- Job: carry the bearing support at the far end of a 40 mm ball screw, so that the screw runs level with its driven end. The screw moves the crossbeam of a punch press.
- Above: a bought support with a foot of 128 x 45 and its axis 51 over that foot. Four holes for M12 lie 102 apart across the screw, and 11 and 34 behind the support's inner face.
- Below: a machined steel plate, 105 under the screw's axis, with M12 threads in line with those holes.
- A sheet-metal post stands 9 in front of the support's inner face.
- Load: up to 18 kN along the axis, toward the driven end. The screw's stretch gives 8 kN and the peak feed thrust 10 kN.
- Height decides whether the screw runs straight at 1000 rpm.
- Indoors, with some oil. 100 a year.

Height is what matters here: 105 - 51 = 54, and any error bends the screw. A solid block of C45 is milled and drilled, then ground to that height and blackened.

The block is 128 wide, like the support's foot, and 48 long. That carries the whole 45 of the foot, with 2 over in front and 1 behind, and leaves 7 to the post.

Four plain holes of 13.5 go right through. One set of long M12 screws then clamps support, riser and plate together, and the riser needs no threads of its own.

The pull acts 105 above the plate. On the section left between the holes that is 18,000 N x 105 mm / 45,700 mm³ = 41 MPa, which is low for C45. A hollow or ribbed shape would save little steel and add work.

The model, in OpenSCAD:

```openscad
// Y support riser.
// The origin lies on the screw's axis; y points up and z toward the driven end.
// z = 0 is the riser's front, 2 before the support's inner face.

$fn = 96;

SILL_PLATE_Z = [630, 660];
Y_SCREW_Z = 765;
FLOOR = Y_SCREW_Z - SILL_PLATE_Z[1];  // from the screw's axis down to the sill plate

SUPPORT_H = 51;
SUPPORT_W = 128;
SUPPORT_PAD_L = 48;

// M12 cap screws, their heads facing +Y
SCREW_CLEAR = 13.5;
SCREW_LENGTH = 140;
SCREW_PITCH = 102;
SCREW_SEAT_Y = 16;
SCREW_ZS = [-36, -13];

module drill() {
    for (x = [-SCREW_PITCH / 2, SCREW_PITCH / 2], z = SCREW_ZS)
        translate([x, SCREW_SEAT_Y, z])
            rotate([90, 0, 0])
                cylinder(d = SCREW_CLEAR, h = SCREW_LENGTH);
}

difference() {
    translate([-SUPPORT_W / 2, -FLOOR, -SUPPORT_PAD_L])
        cube([SUPPORT_W, FLOOR - SUPPORT_H, SUPPORT_PAD_L]);
    drill();  // BK 30 base
}
```
